Make the rear and both sides of a control cabinet that stands in wood dust, 120 a year. The floor is 915 x 600 mm and the lid sits 584 mm above it. A separate door covers the front and the first 75 mm of the right side; seals against the door and under the lid need 3 mm gaps. Measured from the floor and the front, the right side is bolted to the machine by two M8 screws 77 up, 150 and 400 back. The left side takes two 150 mm filter units, centred 217 up, 160 back and 477 up, 440 back, each on M5 screws in a 130 mm square. It also takes a switch needing a 22.5 mm hole, 437 up and 250 back, and an M6 earth stud 67 up and 380 back. The rear has a 780 x 50 mm cable entry centred 47 up. Corner posts take M6 screws 62 and 522 up, 16 mm from either end of the rear.

One sheet with two bends makes all three walls, so there is no corner seam for dust to get through. It is 2 mm DC01, laser-cut flat with every opening and then folded at 4 mm inside radius. The walls are 581 mm high, which leaves 3 mm under the lid for the seal.

The right wall starts 78 mm from the front, 3 mm behind the door's return. The left one starts 5 mm back: the door's 2 mm skin and the same gap.

Each filter gets a 116 mm square opening. With screws on a 130 mm square, about 11 mm of sheet is left between hole and opening, and the filter's frame covers it. The cable slot has round ends, so its rubber strip seats all round.

The two M8 holes are 9 mm and the post holes 6.6 mm, which takes up small errors in the places of the screws. It doesn't set the gaps: the shell stands on the floor and its rear lies against the posts, so the 581 mm height and the side walls' lengths, 522 mm on the right and 595 mm on the left, must be right as folded. The earth stud's hole is a plain 6 mm.

CAD program (OpenSCAD, mm):

```openscad
// Cabinet shell. Coordinates are the machine's, with the cabinet's floor at z = 183 and its front at y = 0.
// The solid's own origin is the middle of the cabinet's room, 292 above that floor and 300 behind the front.

$fn = 96;
eps = 0.01;

// Clearance holes
CLEARANCE_M5 = 5.5;
CLEARANCE_M6 = 6.6;
CLEARANCE_M8 = 9;

SKIN_T = 2;
BEND_R = 4;  // inside
BUTTON_HOLE = 22.5;
CABINET_X = [-2620, -1705];
CABINET_Y = [0, 600];
CABINET_Z = [183, 767];
CABINET_MID = [
    (CABINET_X[0] + CABINET_X[1]) / 2,
    (CABINET_Y[0] + CABINET_Y[1]) / 2,
    (CABINET_Z[0] + CABINET_Z[1]) / 2
];
DOOR_RETURN = 75;
CABLE_SLOT = [780, 50];
SHELL_SCREW_XS = [-2604, -1721];
SHELL_SCREW_PITCH = 460;
CABINET_SCREWS = [[150, 260], [400, 260]];  // y, z
LOOM_Z = 230;
VENT = 116;
VENT_R = 10;
VENTS = [[160, 400], [440, 660]];  // y, z
GRILLE_SCREW_PITCH = 130;
SEAL_GAP = 3;
ISOLATOR = [250, 620];  // y, z
EARTH_STUD = 6;
SHELL_EARTH = [380, 250];  // y, z

function arc(centre, r, from, to, steps = 24) = [
    for (i = [0:steps])
        let (a = from + (to - from) * i / steps)
        centre + r * [cos(a), sin(a)]
];

// The section of the folded sheet, seen from above.
module folded() {
    outer_r = BEND_R + SKIN_T;
    right = [CABINET_X[1] - outer_r, CABINET_Y[1] - outer_r];
    left = [CABINET_X[0] + outer_r, CABINET_Y[1] - outer_r];
    right_front = DOOR_RETURN + SEAL_GAP;
    left_front = SKIN_T + SEAL_GAP;

    polygon(concat(
        [[CABINET_X[1], right_front]],
        arc(right, outer_r, 0, 90),
        arc(left, outer_r, 90, 180),
        [[CABINET_X[0], left_front], [CABINET_X[0] + SKIN_T, left_front]],
        arc(left, BEND_R, 180, 90),
        arc(right, BEND_R, 90, 0),
        [[CABINET_X[1] - SKIN_T, right_front]]
    ));
}

// Cuts a y-z outline through the side wall whose lower x face is given.
module through_side(x) {
    translate([x - eps, 0, 0])
        rotate([90, 0, 90])
            linear_extrude(SKIN_T + 2 * eps)
                children();
}

// Cuts an x-z outline through the rear wall.
module through_rear() {
    translate([0, CABINET_Y[1] + eps, 0])
        rotate([90, 0, 0])
            linear_extrude(SKIN_T + 2 * eps)
                children();
}

module slot(size) {
    hull()
        for (side = [-1, 1])
            translate([side * (size[0] - size[1]) / 2, 0])
                circle(d = size[1]);
}

module cabinet_shell() {
    difference() {
        translate([0, 0, CABINET_Z[0]])
            linear_extrude(CABINET_Z[1] - CABINET_Z[0] - SEAL_GAP)
                folded();

        through_rear() {
            translate([CABINET_MID[0], LOOM_Z])
                slot(CABLE_SLOT);
            for (x = SHELL_SCREW_XS, side = [-1, 1])
                translate([x, CABINET_MID[2] + side * SHELL_SCREW_PITCH / 2])
                    circle(d = CLEARANCE_M6);
        }

        through_side(CABINET_X[0]) {
            for (vent = VENTS)
                translate(vent) {
                    offset(r = VENT_R)
                        square(VENT - 2 * VENT_R, center = true);
                    // Grille screws
                    for (i = [-1, 1], j = [-1, 1])
                        translate([i, j] * GRILLE_SCREW_PITCH / 2)
                            circle(d = CLEARANCE_M5);
                }
            translate(ISOLATOR)
                circle(d = BUTTON_HOLE);
            translate(SHELL_EARTH)
                circle(d = EARTH_STUD);
        }

        through_side(CABINET_X[1] - SKIN_T)
            for (seat = CABINET_SCREWS)
                translate(seat)
                    circle(d = CLEARANCE_M8);
    }
}

translate(-CABINET_MID)
    cabinet_shell();
```
